A felt pen, 8 mm in diameter, stands in a small card platform. The platform's floor guides it through an 8.1 mm hole. Please design the second guide, which must also bear the pen's weight.

All heights are from the middle of that floor.

- Collar: a triangular card tube, open at the top, from 17.7 mm up to its rim at 31.7 mm. Its three inner faces stand 8.3 mm from the pen's axis. Visitors fit your piece in here by hand, without measuring.
- Pen: the nib is 40.3 mm below the floor and should not wander by more than 0.4 mm either way. A ring of tape on the barrel, 9 mm across, rests on your piece and brings down at most 0.25 N.

The pen is changed from above, so the way in stays open. Dry indoor use, 20 pieces a year.

The collar's faces are the only thing to hold on to, so the deck is a triangle of 0.4 mm card with three glue flaps folded up against them. It is cut by laser and folded by hand, like any small run in card.

The flaps are 13 mm high. Pushed in until they are flush with the rim, they set the deck 18.7 mm above the floor without measuring. They stop 2 mm short of the triangle's corners, to keep clear of the collar's. The deck goes in first, so its rounded folds are the lead-in; the flaps' slight taper is at the rim and does not help there.

The hole is 8.1 mm, which gives 0.05 mm of play each way at both guides. At the nib that becomes 0.05 + 40.3 × 0.1 / 18.7 = 0.27 mm, inside the 0.4 mm allowed. The 9 mm tape ring cannot pass the hole and seats on the card round it.

The model, in CadQuery:

```python
"""Pen deck. The pen's upper seat, glued into the collar with its flaps flush with the rim.
z = 0 is the middle of the deck's card, 18.7 mm above the middle of the platform's floor.
LOBE_H and DECK_Z count from 0.325 mm below the middle of that floor."""

import math
import cadquery as cq

LEGS = {1: 0, 2: 120, 3: 240}
CARD = 0.4  # 300 g/m2
CREASE_R = 0.4  # inside radius of a fixed fold
LEAF_CUT = 2  # from the deck's corners to the glue flaps; half of it is the flaps' taper at each side
LOBE_R, LOBE_H = 17, 18
COLLAR_H = 14
DECK_Z = LOBE_H + 1
PEN_HOLE_D = 8.1  # floor and deck guide the pen
CARD_R = CREASE_R + CARD / 2

corner_r = LOBE_R - 2 * CARD
side_x = -corner_r / 2  # middle of the card in the flap opposite leg 1
length = LOBE_H + COLLAR_H - DECK_Z
root = corner_r * math.sqrt(3) / 2 - LEAF_CUT  # half the flap's width at z = 0
tip = root - LEAF_CUT / 2
crease = root - LEAF_CUT / 2 * CARD_R / length  # half the flap's width where the bend ends

# A glue leaf, which narrows toward its end
leaf = (
    cq.Workplane("YZ", origin=(side_x - CARD / 2, 0, 0))
    .polyline([(-crease, CARD_R), (crease, CARD_R), (tip, length), (-tip, length)])
    .close()
    .extrude(CARD)
)

# a crease ends square, which relieves the corner
bend = (
    cq.Workplane("YZ", origin=(side_x + CARD_R, 0, 0))
    .rect(2 * crease, CARD)
    .revolve(90, (0, CARD_R, 0), (1, CARD_R, 0))
)
flap = leaf.union(bend)

deck = (
    cq.Workplane("XY", origin=(0, 0, -CARD / 2))
    .polygon(3, 2 * (corner_r - 2 * CARD_R))
    .circle(PEN_HOLE_D / 2)
    .extrude(CARD)
)
for angle in LEGS.values():
    deck = deck.union(flap.rotate((0, 0, 0), (0, 0, 1), angle))

result = deck
```
